Keeps apart the inner rings of two ball bearings in a truck's load wheel.
- Bearings: 6210, bore 50 mm, inner ring's shoulder 62 mm across, with rubber seals outside that.
- They sit on a fixed 50 mm stub axle. One inner ring rests on the axle's collar; an end washer and an M12 screw clamp the other.
- The outer rings sit against a rib in the turning hub, 54 mm wide and 80 mm in bore.
- Clamping force up to 40 kN. The wheel's load doesn't pass through this part.
- Greased and enclosed under a cap.
- Two a truck, 240 a year.

Length is what matters here. The outer rings are held 54 mm apart by the hub's rib, so the spacer is 54 mm too. If it were shorter, tightening the screw would squeeze the inner rings together and load the balls sideways. A plain 54 mm wouldn't prevent that: at the usual ±0.3 mm for turned parts the spacer could come out 0.3 mm short, and these bearings have only about 0.1 mm of end play. So its length is held to 54.00 to 54.05 mm after plating, with the ends parallel within 0.02 mm, and the hub's designer is asked to hold the rib to 53.95 to 54.00 mm. The spacer is then never shorter than the rib, and at most 0.1 mm longer. That is 0.05 mm for each bearing, which its end play takes up.

It is a plain sleeve, turned from S235 bar and zinc plated. The bore is 50.2 mm, so it slides over the axle without locating on it. The outside is 59 mm: inside the ring's 62 mm shoulder, so it can't touch a seal, and about 10 mm clear of the turning rib.

The wall has about 755 mm² of section, so 40 kN presses it with 53 MPa, which mild steel bears easily. Both outer edges have a 0.5 mm chamfer, so no burr is left there.

CAD program (CadQuery, mm):

```python
"""Bearing spacer."""

import cadquery as cq

WHEEL_BEARING = dict(bore=50, w=20, shoulder=62)
AXLE_COLLAR = 59
BEARING_GAP = 54  # spacer 54.00 to 54.05 after plating, ends parallel within 0.02; the hub's rib 53.95 to 54.00

bore, r = WHEEL_BEARING["bore"] / 2 + 0.1, AXLE_COLLAR / 2
result = (
    cq.Workplane("XY")
    .circle(r)
    .extrude(BEARING_GAP)
    .faces("<Z or >Z")
    .edges()
    .chamfer(0.5)
    .cut(cq.Workplane("XY").circle(bore).extrude(BEARING_GAP))
)
```
